Design the board that closes the top of a drone's cargo box and keeps its frame square.
- Box outside: 276 wide, 346 long. Datum: the middle of the top.
- The frame's angles lie over the board's rim, 12 wide. The wall boards end 4 inside the box's outline, and this board must stay within them.
- Against the angles at each corner lies an L-shaped metal piece. Its arms stay within 10.5 of the outer edges and run to 26 from the corner.
- Four hexagon posts, 8 across flats, pass through at (±88, ±52) and carry the aircraft's hub. Four M3 screws with 6 mm spacers pass at (±129.5, ±52). This metal takes all vertical load; the board must not be clamped.
- Two aluminium channels, the heads of hoops inside the box, cross under the board at y = ±52. They are 12 wide, their backs lie 4 below the box's top, and the posts and spacers stand on them. The frame's angles are 1 thick.
- Light rain. The aircraft is at its mass limit, so every 10 g counts.
- Production is 50 a year.

The board has no vertical load, only shear from keeping the frame square, so mass decides. Rigid foam board with plastic skins, 3 thick, weighs 450 g a square metre: 0.268 × 0.338 × 450 = 41 g. Aluminium sheet 1 mm thick would be about 245 g.

A flatbed cutter's knife cuts it, as a laser would melt the foam and could set it alight. It measures 268 x 338, filling the space between the walls. That leaves 8 mm under each angle for elastic adhesive, and the bond does the bracing.

The corners are stepped round the L-shaped pieces with 0.3 of play. The posts get 9.5 holes, as an 8 mm hexagon measures 9.2 over its corners. The four spacers lie so near the edge that their 6 mm slots run out through it. Post and spacer thus stand metal on metal, and the foam isn't crushed.

Rain can run down the posts into their holes, which leave 0.75 open beside each flat, and the angles lap the slots by only 0.5. So the board is bonded to the channels too, with the spacers' seats kept free of adhesive. Once the board is down, the same adhesive fills the holes round the posts, as the channels close them below. This takes 4 × 3 × (70.9 − 55.4) = 186 mm³, or about 0.3 g. When the angles are on, a bead along their inner edges seals the slots.

CAD program (CadQuery, mm):

```python
"""Roof panel. z = 0 is its underside, 4 below the box's top."""

import cadquery as cq

BOX_W = 276
BOX_D = 346
EDGE_WALL = 1
PANEL_T = 3  # rigid foam board between two plastic skins
SKIN = EDGE_WALL + PANEL_T
CORNER_SIZE = 26
CORNER_ARM = 10.5
CORNER_PLAY = 0.3
HOOP_X, HOOP_Y = 129.5, 52  # the screws of two hoops, which lead a landing's load from the hub down to the legs
HOOP_SPACER = 6  # fills the panel's thickness round each screw, so that only metal is clamped
HANGER_X = 88
HANGER_HOLE = 9.5  # elastic adhesive fills it round the post, against rain
SIDES = (-1, 1)
QUARTERS = [(s, t) for s in SIDES for t in SIDES]
HANGERS = [(s * HANGER_X, t * HOOP_Y) for s, t in QUARTERS]


def both_sides(points):
    return [*points, *[(-x, y) for x, y in reversed(points)]]


CORNER_ARMS = [(CORNER_SIZE, CORNER_ARM), (CORNER_ARM, CORNER_ARM), (CORNER_ARM, CORNER_SIZE)]


def panel_blank(wide, high):
    """Fills a face between its four neighbours, and is notched round the corner pieces."""
    notch = [(SKIN, CORNER_SIZE + CORNER_PLAY), *[(a + CORNER_PLAY, b + CORNER_PLAY) for a, b in reversed(CORNER_ARMS)], (CORNER_SIZE + CORNER_PLAY, SKIN)]
    quarter = [(wide / 2 - a, high / 2 - b) for a, b in notch]
    return cq.Workplane("XY").polyline(both_sides([*[(x, -y) for x, y in reversed(quarter)], *quarter])).close()


result = (
    panel_blank(BOX_W, BOX_D)
    .extrude(PANEL_T)
    .pushPoints([(s * (HOOP_X + HOOP_SPACER / 2), t * HOOP_Y) for s, t in QUARTERS])
    .slot2D(2 * HOOP_SPACER, HOOP_SPACER)  # a bead of adhesive along the angle's edge seals these
    .cutBlind(PANEL_T)
    .pushPoints(HANGERS)
    .circle(HANGER_HOLE / 2)
    .cutBlind(PANEL_T)
)
```
